Two flat aluminium bars in an artificial hand lie one above the other and rock against each other on a brass rivet with a 3.95 mm shank. The upper bar has a hub of 7 mm diameter. A 0.65 mm cord is looped through an eye near each of its ends, 11 mm from the rivet, so the cord also lies on its underside and has to pass freely over the lower bar as the two tilt, up to 55° either way. Design the spacer that keeps them apart. The pull on the rivet, up to 300 N, acts at half the thickness of the upper bar, which is 2 mm thick, and the lower bar holds the rivet, so every bit of distance bends it more. The rivet's length will follow your spacer. There are two places a hand, so twenty a year.

The cord sets the least thickness and the rivet the most. At 0.8 mm a 0.65 mm cord passes with 0.15 mm to spare. The pull then acts 0.8 + 1 = 1.8 mm above the lower bar and bends the rivet with 300·1.8 = 540 N mm; each further tenth would add 30 N mm for nothing.

The outside is 6.5 mm, just inside the 7 mm hub, so it supports the upper bar all round the rivet and doesn't stand out from under it. The eyes are 11 mm from the rivet, so the cords don't come near it. The bore is 4.1 mm, which turns freely on the 3.95 mm shank.

I make it from C360 brass, which slides well against anodised aluminium, turned and parted off from bar at 0.8 ± 0.05 mm, which leaves the cord at least 0.1 mm, and then tumbled, so that no burr touches the cord. For twenty a year that is simpler than a punch. The stock M4 washer is 0.8 mm thick too, but it may be 0.1 mm thinner or thicker, which is most of the cord's 0.15 mm, and its 9 mm outside would stand out 1 mm round the hub.

The part in build123d (millimetres):

```python
"""Bar washer: the spacer, about z, with its underside at z = 0.

The sizes and the table also serve other turned pieces of the hand; only the washer is built here.
"""

from math import radians, sin, tan
from build123d import *

RUN = 0.03
TIGHT = 0.03  # a turned shank over its reamed hole
SIDE_PLAY = 0.1
LEAD_IN = 0.3
SCREW = 2.5
WRIST_T = 4
PILOT_DEPTH = 1.8
BEAM_X = 10
PLATE_T = 4
GUIDE_D = 2
SPOOL_PLAY = 0.1
SPINE_T = 4.5
EYELET_D, EYELET_BORE = 3, 1.6
ROOT_SLOT = 2.5
TAIL_D = 3.4
SHEET = 2
LEVER_DROP = 0.6
POST_D, POST_HEAD_T, BUSH_D, BUSH_BELOW, BUSH_ABOVE, LEVER_ARBOR = 6, 1, 8, 7.8, 0.5, 11.6
BUSH_TIGHT = 0.06
POST_SKIRT = 1.5
POST_BORE, SPIGOT_D, SPIGOT_L = 3.3, 5, 3.5
BAR_GAP, BAR_WASHER = 0.8, 6.5  # the washer's thickness and outside; the cords' loops pass between the two bars
PIVOT_D, PIVOT_SEAT, PIVOT_HEAD = 4, 3.5, (6, 0.6)
PIVOT_TAIL = 0.2
SLIDER_D = 4.4
SLIDER_FLANGE = (6.5, 1)
KNOB_D = 8
KNOB_L = 10.5
TRUMPET_D, TRUMPET_BORE, TRUMPET_R = 6, 2.2, (0.8, 1.6)  # the cable guide, and the radii of its mouths
HIGH = (Align.CENTER, Align.CENTER, Align.MAX)
FAR = 60  # a cut that goes right through


def blend(before, corner, after):
    """Start, middle and end of the arc that rounds a corner."""
    here, r = Vector(corner[:2]), corner[2]
    u, v = (Vector(before[:2]) - here).normalized(), (Vector(after[:2]) - here).normalized()
    half = radians(u.get_angle(v)) / 2
    return here + u * (r / tan(half)), here + (u + v).normalized() * (r / sin(half) - r), here + v * (r / tan(half))


def sketch(corners, plane=Plane.XY):
    ends = [blend(corners[i - 1], c, corners[(i + 1) % len(corners)]) if c[2:] and c[2] else (Vector(c[:2]),) for i, c in enumerate(corners)]
    with BuildSketch(plane) as outline:
        with BuildLine():
            for before, here in zip(ends[-1:] + ends, ends):
                if (here[0] - before[-1]).length > 1e-5:
                    Line(before[-1], here[0])
                if len(here) == 3:
                    ThreePointArc(*here)
        make_face()
    return outline.sketch


def lathe(profile):
    """The half section (radius, z) of a turned piece."""
    return sketch(profile, Plane.XZ)


def steps(*rings, bore=0):
    """The half section of stacked rings (diameter, from z, to z)."""
    rim = [(d / 2, z) for d, z0, z1 in rings for z in (z0, z1)]
    return [(bore / 2, rim[0][1]), *rim, (bore / 2, rim[-1][1])]


POST_L = LEVER_DROP + SHEET + BUSH_BELOW + SIDE_PLAY
PIVOT_L = BAR_GAP + SHEET + SIDE_PLAY
SLIDER_L = PLATE_T + 0.15
TRUMPET_L = BEAM_X - WRIST_T - PILOT_DEPTH
EYELET_L = SPINE_T - 0.1
TURNED = {  # rings (diameter, from z, to z), and bore
    "Lever bush": ([(BUSH_D + BUSH_TIGHT, -SHEET - BUSH_ABOVE, 0), (LEVER_ARBOR, 0, BUSH_BELOW)], POST_D + RUN),
    "Lever post": ([(SPIGOT_D - RUN, -SPIGOT_L, 0), (POST_D - RUN, 0, POST_L), (LEVER_ARBOR, POST_L, POST_L + POST_HEAD_T + POST_SKIRT)], POST_BORE),
    "Bar pivot": ([(PIVOT_SEAT + TIGHT, -SHEET - PIVOT_TAIL, 0), (PIVOT_D - 0.05, 0, PIVOT_L), (PIVOT_HEAD[0], PIVOT_L, PIVOT_L + PIVOT_HEAD[1])], 0),
    "Bar washer": ([(BAR_WASHER, 0, BAR_GAP)], PIVOT_D + 0.1),
    "Tail roller": ([(TAIL_D, SIDE_PLAY - ROOT_SLOT / 2, ROOT_SLOT / 2 - SIDE_PLAY)], GUIDE_D + SPOOL_PLAY),
    "Cable guide": ([(TRUMPET_D + TIGHT, -TRUMPET_L, 0)], TRUMPET_BORE),
    "Tendon bush": ([(EYELET_D + TIGHT, -EYELET_L, 0)], EYELET_BORE),
    "Selector bush": ([(SLIDER_FLANGE[0], -SLIDER_L - SLIDER_FLANGE[1], -SLIDER_L), (SLIDER_D, -SLIDER_L, 0)], SCREW + 0.2),
    "Selector knob": ([(KNOB_D, -SLIDER_L - KNOB_L, -SLIDER_L), (SLIDER_D, -SLIDER_L, 0)], SCREW + 0.2),
}
WITH_LEAD_IN = ("Lever bush", "Lever post", "Bar pivot", "Cable guide", "Tendon bush")
KNOB_BORE = 5
name = "Bar washer"

rings, bore = TURNED[name]
with BuildPart() as part:
    revolve(lathe(steps(*rings, bore=bore)), Axis.Z)
    if name in WITH_LEAD_IN:
        chamfer(part.edges().filter_by(GeomType.CIRCLE).group_by(Axis.Z)[0].sort_by(SortBy.RADIUS)[-1], LEAD_IN)
    if name == "Cable guide":
        for end, r in zip((0, -1), TRUMPET_R):
            fillet(part.edges().filter_by(GeomType.CIRCLE).group_by(Axis.Z)[end].sort_by(SortBy.RADIUS)[0], r)
    if name == "Selector knob":
        with Locations((0, 0, -SLIDER_L - SLIDER_FLANGE[1])):
            Cylinder(KNOB_BORE / 2, FAR, align=HIGH, mode=Mode.SUBTRACT)

result = part.part
```
